A rod in a prosthetic hand pulls one finger shut. Distances are from its cross pin, back toward the wrist.
- Front: a link 1.5 mm thick turns on a 2 mm cross pin. This end slides in a 7 mm barrel and presses a return spring, 5.7 mm inside, which starts 1.8 mm behind the pin.
- The barrel's end wall has a 4.5 mm guide hole. Its rear face is 27.1 mm behind the pin with the finger open, 16.8 mm with it shut.
- Behind the wall a slider, 5.5 mm long with a 4.5 mm bore, rides on the rod. At rest its rear face is at 33 mm. If the finger is pushed shut by hand, the rod must run 10.3 mm back through it.
- The slider presses a flanged sleeve, 3.1 mm bore, which also rests against the rod at 33 mm. Behind its 1 mm flange come a spring 14.9 mm long, a 0.5 mm washer and an M3 locknut 4 mm high.
- Pull: 270 N in a pinch, 420 N at worst. A lever applies it to a peg on the slider, 5.7 mm to the side of the rod's axis, so it also bends the rod.
- 80 a year.

The rod is three diameters in a row, so it is turned from toughened 42CrMo4, starting at the threaded end.

The head, 6.94 mm, guides the front in the barrel and pushes the return spring with its rear face. A slot of 1.6 mm takes the link, and a reamed cross hole the pin.

The neck, 4.46 mm, passes inside the return spring and through both the wall and the slider. It keeps one diameter from the head to 33 mm, so the slider can run the full 10.3 mm along it. At 33 mm it steps down to 3 mm. That shoulder is where the sleeve rests, and it lets the nut preload the spring.

Sleeve flange, spring, washer and nut end at 53.4 mm, so the rod ends at 54.5 mm. The M3 thread bears 420 / 5.03 mm² = 84 MPa. The neck is stressed most, where it enters the guide wall: the peg's pull bends it with 420 × 5.7 = 2394 N mm, or 2394 / 8.71 mm³ = 275 MPa, and the pull itself adds 420 / 15.6 mm² = 27 MPa. Together that is 302 MPa, less than half of the 700 MPa that the toughened steel bears before it yields. The finish is blackened, which adds no thickness to the running fits.

The model, in CadQuery:

```python
"""Finger rod, along z from its cross pin. z points forward, so distances back toward the wrist are negative."""

import cadquery as cq

PIN_D = 2
RUN = 0.04
TIGHT = 0.02
PIN_SEAT = PIN_D - TIGHT
BARREL_D = 7
CROSSHEAD = (-1.8, 2.5)  # from its pin
ROD_NECK_D = 4.5
ROD_D = 3
ROD_SHOULDER = -33
ROD_END = -54.5


def turned(*outline):
    """A round piece about z, from the corners (r, z) of half its section."""
    return cq.Workplane("XZ").polyline(outline).close().revolve(360, (0, 0, 0), (0, 1, 0))


ROD_SECTION = [
    (0, ROD_END),
    (ROD_D / 2 - 0.4, ROD_END),
    (ROD_D / 2, ROD_END + 0.4),
    (ROD_D / 2, ROD_SHOULDER),
    ((ROD_NECK_D - RUN) / 2, ROD_SHOULDER),
    ((ROD_NECK_D - RUN) / 2, CROSSHEAD[0]),
    (BARREL_D / 2 - 0.33, CROSSHEAD[0]),
    (BARREL_D / 2 - 0.03, CROSSHEAD[0] + 0.3),
    (BARREL_D / 2 - 0.03, CROSSHEAD[1] - 0.3),
    (BARREL_D / 2 - 0.33, CROSSHEAD[1]),
    (0, CROSSHEAD[1]),
]
ROD_SLOT = (1.6, -2.6)  # width and floor

slot = cq.Workplane("XY", origin=(0, 0, ROD_SLOT[1])).box(ROD_SLOT[0], 8, 8, centered=(True, True, False))
pin_hole = cq.Workplane("YZ").circle(PIN_SEAT / 2).extrude(BARREL_D / 2 + 0.5, both=True)

rod = turned(*ROD_SECTION).cut(slot).cut(pin_hole)

result = rod
```
